When a user turns a micropipette's button, the turn must reach the volume screw while the button stays free to slide 15.2 mm for pipetting. The screw's top 6 mm is 5.4 mm across with two flats 4.4 mm apart and a groove 4.3 mm in diameter and 1.6 mm wide at mid-height, and a 2.5 mm rod runs through its 2.8 mm bore; the button round it has a bore narrowing from 10.3 to 9.9 mm, with four lengthwise grooves narrowing from 2.35 to 1.97 mm and reaching 5.9 mm from the axis, and when fully pressed its inner deck comes as low as 6.08 mm above the bottom of that 6 mm. This part also ends the screw's downward travel by landing on a nut 9.8 mm across. Allow for 30 N at the button's 7 mm radius, 121 °C steam, no gluing or fitting by hand, and 20,000 pieces a year.

The adapter is injection moulded straight on to the finished screw. The melt fills the flats, which then carry the turn without play, and the groove, which takes the thrust when the adapter lands on the nut. No glue or pressing is needed. Glass-filled PP bears the steam and is stiff enough for the lugs.

The body is 9.4 mm across, so it slides freely in the button and lands on the 9.8 mm nut. It is 6 mm high, the full length of the screw's end, and leaves about 0.6 mm under the button's deck at full stroke from 10 µL, and 0.08 mm with the screw at its upper limit. No plastic enters the screw's bore, so the rod runs free.

Four lugs, 1.9 mm wide, reach out to 5.8 mm from the axis. They have about 0.2 mm a side in the button's grooves at rest and 0.09 mm when it is fully pressed, so the button slides without binding. A clumsy 30 N at 7 mm is 210 N·mm, or 39 N at the lugs. Even if a single lug took it on about 4 mm², the pressure would be about 10 MPa.

The model, in OpenSCAD:

```openscad
// Drive adapter. Moulded round the screw's flats and groove, which take the hand's torque and the end stop's thrust.

$fn = 96;

SHANK_D = 5.4;
FLATS = 4.4;
ADAPTER_L = 6;
KEY_D = 4.3;  // groove that keys the adapter on the screw
KEY_W = 1.6;
KEY_AT = (ADAPTER_L - KEY_W) / 2;
LUGS = 4;
LUG_W = 1.9;
LUG_R = 5.8;
LUG_ROUND = 0.3;
BODY_R = 4.7;
TAPER = 0.5;
eps = 0.001;

function arc(c, r, from, to, n) =
    [for (i = [0:n]) let (a = from + (to - from) * i / n) c + r * [cos(a), sin(a)]];

function turn(p, a) = [p.x * cos(a) - p.y * sin(a), p.x * sin(a) + p.y * cos(a)];

// One lug and the body's arc up to the next lug, drawn in by d; the inner corners round as they recede.
function lug(d) =
    let (w = LUG_W / 2, a = asin(w / BODY_R), root = BODY_R * cos(a),
         x = LUG_R - LUG_ROUND, y = w - LUG_ROUND, n = 24, span = 360 / LUGS - 2 * a)
    concat(
        arc([root, -w], d, 180 - a, 90, 6),
        arc([x, -y], LUG_ROUND - d, -90, 0, 12),
        arc([x, y], LUG_ROUND - d, 0, 90, 12),
        arc([root, w], d, 270, 180 + a, 6),
        [for (i = [1:n - 1]) let (b = a + span * i / n) (BODY_R - d) * [cos(b), sin(b)]]
    );

function outline(d) = [for (i = [0:LUGS - 1]) for (p = lug(d)) turn(p, i * 360 / LUGS)];

module body() {
    low = outline(eps);
    high = outline(ADAPTER_L * tan(TAPER));
    n = len(low);
    polyhedron(
        points = concat([for (p = low) [p.x, p.y, 0]], [for (p = high) [p.x, p.y, ADAPTER_L]]),
        faces = concat(
            [[for (i = [0:n - 1]) i]],
            [[for (i = [n - 1:-1:0]) n + i]],
            [for (i = [0:n - 1]) let (j = (i + 1) % n) [i, n + i, n + j, j]]
        ),
        convexity = 6
    );
}

module flatted_shank(length) {
    linear_extrude(length)
        intersection() {
            circle(d = SHANK_D);
            square([FLATS, SHANK_D + 1], center = true);
        }
}

module screw_end() {
    translate([0, 0, -1]) {
        flatted_shank(KEY_AT + 1);
        cylinder(d = KEY_D, h = ADAPTER_L + 2);
    }
    translate([0, 0, KEY_AT + KEY_W])
        flatted_shank(ADAPTER_L - KEY_AT - KEY_W + 1);
}

difference() {
    body();
    screw_end();
}
```
